Design the pinion that takes the drive off a small brushed motor in a servo. Heights are from the motor's front face.

The shaft ends at 4.0 mm. Its last 2.5 mm are knurled, 1.53 mm across, and the pinion must hold there without glue or key. It drives a 50-tooth nylon wheel at 8.85 mm centres: module 0.3, 20° pressure angle, addendum 0.9 module, profile shift -0.3, teeth thinned by 0.048 mm for backlash, face from 2.3 to 3.3 mm. In damp heat the wheel's radius grows by about 0.04 mm relative to the centres, and the mesh must not bind.

A fixed roof lies at 4.3 mm, and the walls round the shaft are 2.5 mm from its axis. Torque is 2.9 mN m at stall, and speed up to about 18,000 rpm. The gears are greased. Quantity: 300,000 a year.

Centres and module fix the tooth count: 2 x 8.85 / 0.3 - 50 = 9. So few teeth are easily undercut; shifting the profile out by 0.3 module, to match the wheel, lessens that. The tip diameter is 3.42 mm. The pinion's teeth are thinned by 0.012 mm, which with the wheel's 0.048 mm gives 0.06 mm of backlash. Swelling takes 2 x 0.04 x tan 20° = 0.03 mm of it, so the flanks stay free.

The roots are 1.25 modules deep, which gives the wheel's tips 0.1 mm of room, and about 0.06 mm once it has swollen. That leaves 0.3 mm of wall over the bore. Nylon that thin would relax and slip on the knurl, so the pinion is free-cutting brass. The blank is drilled, reamed and turned in one chucking, then hobbed on its bore, which keeps the teeth true at 18,000 rpm.

The thin wall also limits the press. The bore is 1.5 H9, which gives 0.005 to 0.03 mm of interference on the knurl, and it is gauged. In a sharp lower mouth, a knurl up to 0.03 mm larger would shave the brass or start askew, so the mouth has a lead-in of 0.1 mm x 45°. It is 1.7 mm across at the end face, where 0.2 mm of wall remains, and it lies below the wheel.

The length of 2.5 mm uses the whole knurl but for the 0.1 mm of the lead-in, so the bore grips 2.4 mm, and it more than covers the wheel's 1 mm face. A 0.15 mm chamfer breaks the upper end of the teeth.

The model, in CadQuery:

```python
"""Pinion. z = 0 is its lower end, 1.5 mm above the motor's front face."""

import math
import cadquery as cq

STAGE_1 = (0.3, 9, 50, 20)
ADDENDUM = 0.9  # x module: short teeth, whose tips keep a land
SHIFT = 0.3  # plus on pinions, minus on wheels
BACKLASH = 0.04  # x module, off each tooth
FAST_DEDENDUM = 1.25
ROOT_ROUND = 0.27  # x module, the depth of the rounded root


def pinion_tip(stage):
    return stage[0] * (stage[1] / 2 + ADDENDUM + SHIFT)


PINION_L, PINION_BORE, PINION_CHAMFER = 2.5, 1.5, 0.15
PINION_LEAD_IN = 0.1  # at the bore's lower mouth, which is pressed over the larger knurl


def polar(r, angle):
    return r * math.cos(angle), r * math.sin(angle)


def teeth(module, count, pressure_angle, shift, dedendum, backlash=BACKLASH):
    """An involute spur gear's section, with a tooth on +x."""
    alpha = math.radians(pressure_angle)
    pitch_r = module * count / 2
    base_r, tip_r, root_r = pitch_r * math.cos(alpha), pitch_r + module * (ADDENDUM + shift), pitch_r - module * (dedendum - shift)
    foot_r = root_r + ROOT_ROUND * module
    start_r = max(base_r, foot_r)

    def half(r):
        roll = math.acos(min(base_r / r, 1))
        return (math.pi / 2 + 2 * shift * math.tan(alpha) - backlash) / count + math.tan(alpha) - alpha - math.tan(roll) + roll

    radii = [start_r + (tip_r - start_r) * f for f in (0, 0.2, 0.55, 1)]
    step = 2 * math.pi / count
    section = cq.Workplane("XY").moveTo(*polar(foot_r, -half(start_r)))
    for k in range(count):
        mid = k * step
        if foot_r < base_r:
            section = section.lineTo(*polar(base_r, mid - half(base_r)))
        section = (
            section.spline([polar(r, mid - half(r)) for r in radii[1:]], includeCurrent=True)
            .threePointArc(polar(tip_r, mid), polar(tip_r, mid + half(tip_r)))
            .spline([polar(r, mid + half(r)) for r in radii[-2::-1]], includeCurrent=True)
        )
        if foot_r < base_r:
            section = section.lineTo(*polar(foot_r, mid + half(base_r)))
        section = section.threePointArc(polar(root_r, mid + step / 2), polar(foot_r, mid + step - half(start_r)))
    return section.close()


def pinion_teeth(stage, dedendum):
    return teeth(stage[0], stage[1], stage[3], SHIFT, dedendum)


tip = pinion_tip(STAGE_1)
pinion = (
    cq.Workplane("XY")
    .circle(tip)
    .extrude(PINION_L)
    .faces(">Z")
    .edges()
    .chamfer(PINION_CHAMFER)
    .intersect(pinion_teeth(STAGE_1, FAST_DEDENDUM).extrude(PINION_L))
    .faces(">Z")
    .workplane(origin=(0, 0, 0))
    .hole(PINION_BORE)
    .faces("<Z")
    .edges(cq.selectors.NearestToPointSelector((0, 0, 0)))
    .chamfer(PINION_LEAD_IN)
)

result = pinion
```
